A dredging robot's water jets sit on a steel tube 30 mm across, and this part is the upper half of a holder that must grip the tube at any angle, so that crews can aim the jets. From the tube's axis, the lower half has a flat top 1 mm down, reaching from 22 mm in front to 50 mm behind and 42 mm wide; two M6 screws come up through it 27 mm behind the axis, 11 mm to each side of the middle, and end 11.7 mm above the axis. Jets, hoses and handling may pull with 300 N, up to 85 mm from the tube's axis, which two such holders share in spray and mud; 120 are needed a year.

Both screws stand behind the tube, so this half has to work as a lever. Its rear end drops to a heel that rests on the lower half, while the rest stays 2 mm clear. Tightening then pulls the front down on the tube.

With the heel's middle 47 mm behind the axis and the screws at 27, the tube gets (47 - 27) / 47 = 43 % of their pull. Two M6 screws at 5 kN each press it with 4.3 kN. At a friction of 0.15 on both halves, that holds about 1.3 kN at the tube's surface, or 19 N m against turning. Half of 300 N at 85 mm asks 13 N m.

It is milled from S235 flat bar, 42 mm wide like its partner. The threads are blind, 15 mm deep from below, so mud can't enter from above. The front is bevelled, where there is little load, and a 30 mm radius leads into the heel.

CAD program (CadQuery, mm):

```python
"""Bar clamp."""

import cadquery as cq

G14, G12, G34 = 13.16, 20.96, 26.44  # ISO 228 oil ports
FACE_THREAD = 36.51  # ISO 8434-3 face seal for a 25 tube: 1 7/16-12 UN
PITCH = {3: 0.5, 4: 0.7, 5: 0.8, 6: 1, 8: 1.25, 10: 1.5, 12: 1.5, 16: 2, 20: 1.5, 24: 1.5, 35: 1.5, 36: 2, 40: 1.5, G14: 1.337, G12: 1.814, G34: 1.814, FACE_THREAD: 2.117}
TAP_DRILL = {3: 2.5, 4: 3.3, 5: 4.2, 6: 5, 8: 6.8, 10: 8.5, 12: 10.5, 16: 14, 20: 18.5, G14: 11.8, G12: 19}
BAR_D = 30
BLOCK_WIDE = 42
BLOCK_SCREWS = [(27, -11), (27, 11)]
BLOCK_FRONT = -22
BLOCK_REAR = 50
BLOCK_HEEL = 6
BLOCK_THREAD = 15
SLIT = 2


def tapped(body, points, d, depth, plane):
    """Blind tapped holes down from the plane; the drill goes three pitches deeper."""
    return (
        body.copyWorkplane(cq.Workplane(plane))
        .pushPoints(points)
        .hole(d, depth)
        .pushPoints(points)
        .hole(TAP_DRILL[d], depth + round(3 * PITCH[d]))
    )


def bar_half(corners, wide):
    """One half of a clamp; x to the rear and y up, from the bar's axis."""
    return cq.Workplane("XY").polyline(corners).close().extrude(wide / 2, both=True)


heel = BLOCK_REAR - BLOCK_HEEL
outline = [
    (BLOCK_FRONT, SLIT / 2),
    (heel - 8, SLIT / 2),
    (heel, -SLIT / 2),
    (BLOCK_REAR, -SLIT / 2),
    (BLOCK_REAR, 24),
    (-6, 24),
    (BLOCK_FRONT, 6),
]
bar = cq.Workplane("XY").circle(BAR_D / 2).extrude(BLOCK_WIDE / 2, both=True)

part = (
    bar_half(outline, BLOCK_WIDE)
    .edges(cq.selectors.NearestToPointSelector((heel - 8, SLIT / 2, 0)))
    .fillet(30)
    .cut(bar)
)
part = tapped(part, BLOCK_SCREWS, 6, BLOCK_THREAD, cq.Plane.named("XZ", origin=(0, SLIT / 2, 0)))

result = part
```
